- Carries R134a twice across a fan-cooled condenser, where it gives off its heat and turns liquid.
- Datum: the middle of the condenser's width.
- Aluminium fins fill the middle 168 mm. A steel side sheet follows on each side, with its outer face at 86 mm and collars out to 87.3 mm. Holes in fins and sheets are 9.92 mm, and the two passes are 30 mm apart.
- The part is slid in from the left and must then grip every hole.
- Right side: both ends are open. Connecting tubes of 8.0 mm outside diameter go 8 mm into them.
- Left side: the cabinet's frame is at 119.7 mm.
- Pressure: cut-out at 22 bar, test at 30 bar. The joints must stay tight for life.
- 16,000 a year.

One U-shaped tube makes two passes and needs no joint on the left. It is soft copper, which conducts heat well, brazes easily and can be expanded in place: the tube goes in loose, and a bullet pushed in from each open end brings it to 10.0 mm, tight in the 9.92 mm holes.

With a 0.95 mm wall the bore is 8.1 mm, so the 8.0 mm connecting tubes slip straight in and no fittings are needed. The open ends stand 8 mm outside the sheet, so the brazed lap reaches in no further than its outer face.

The legs are straight for 182 mm, to 88 mm on the left. The bend therefore starts just outside the collar and does not jam in it. Its centre line has a radius of 15 mm, half the spacing, and it ends at 108 mm, 11.7 mm short of the frame.

At 30 bar the straight wall sees 3 × 8.1 / (2 × 0.95) = 13 MPa. If the outside of the bend thins to 0.71 mm, that becomes 17 MPa.

CAD program (build123d, mm):

```python
"""Hairpin, drawn at its expanded diameter. Its open ends are on x = 0, 94 mm right of the condenser's middle, and x runs to the left."""

from build123d import *

TUBE_PITCH = 30
TUBE_END = 94
SHROUD_X = 86
WIDE_TUBE = 10
TUBE_WALL = 0.95
CUT = Mode.SUBTRACT


def pipe(path, d, bore):
    with BuildPart() as piece:
        with BuildSketch(Plane(path @ 0, z_dir=path % 0)):
            Circle(d / 2)
            Circle(bore / 2, mode=CUT)
        sweep(path=path)
    return piece.part


HAIRPIN_LEG = TUBE_END + SHROUD_X + 2
d = WIDE_TUBE
leg = HAIRPIN_LEG

r = TUBE_PITCH / 2
with BuildLine() as path:
    Line((0, -r), (leg, -r))
    ThreePointArc((leg, -r), (leg + r, 0), (leg, r))
    Line((leg, r), (0, r))

result = pipe(path.wire(), d, d - 2 * TUBE_WALL)
```
